What stops a hollow-shaft reducer sliding off its driven shaft is a retainer at the hollow shaft's free end. That end has a 70 mm bore and is 95 mm across; the solid shaft inside stops 45 mm short of it and has an M20 thread, 42 mm deep, in its tip. One M20 bolt, 90 mm long, pulls the retainer towards the shaft. The geared motor weighs about 180 kg, so a sideways jolt of 1 g brings 1.8 kN along the axis. A support plate with a 130 mm hole surrounds this end. The place is dusty and oily, and 120 retainers are needed a year.

An ordinary M20 washer is 37 mm across and would drop into the 70 mm bore, so a wider plate is needed. On the bolt alone it could sit 1 mm off centre. I give the plate a spigot, 69.9 mm across and 12 mm long, which centres it. The spigot uses 12 of the 45 mm before the shaft's tip, so 33 mm remain and the plate always clamps the hollow shaft, never the solid one.

The 90 mm flange bears on a ring about 9 mm wide and stays inside both the 95 mm end and the 130 mm hole. It is 12 mm thick. The bolt passes 24 mm of plate and the 33 mm gap, which leaves 33 mm in the thread.

Every surface, the 22 mm bolt hole included, is round about one axis, so the plate is turned from a slice of S235 bar, then zinc plated against rust.

CAD program (CadQuery, mm):

```python
"""Shaft end plate."""

import cadquery as cq

CLEAR = {3: 3.4, 4: 4.5, 5: 5.5, 6: 6.6, 8: 9, 10: 11, 12: 13.5, 16: 17.5, 20: 22}  # ISO 273
LEAD_IN = 1
REDUCER_BORE = 70
END_PLATE_D, END_PLATE_T, END_SPIGOT = 90, 12, 12

spigot = (
    cq.Workplane("XY")
    .circle((REDUCER_BORE - 0.1) / 2)
    .extrude(-END_SPIGOT)
    .faces("<Z")
    .edges()
    .chamfer(LEAD_IN)
)

plate = (
    cq.Workplane("XY")
    .circle(END_PLATE_D / 2)
    .extrude(END_PLATE_T)
    .edges("%CIRCLE")
    .chamfer(LEAD_IN)
    .union(spigot)
    .faces(">Z")
    .workplane(origin=(0, 0, END_PLATE_T))
    .hole(CLEAR[20])
)

result = plate
```
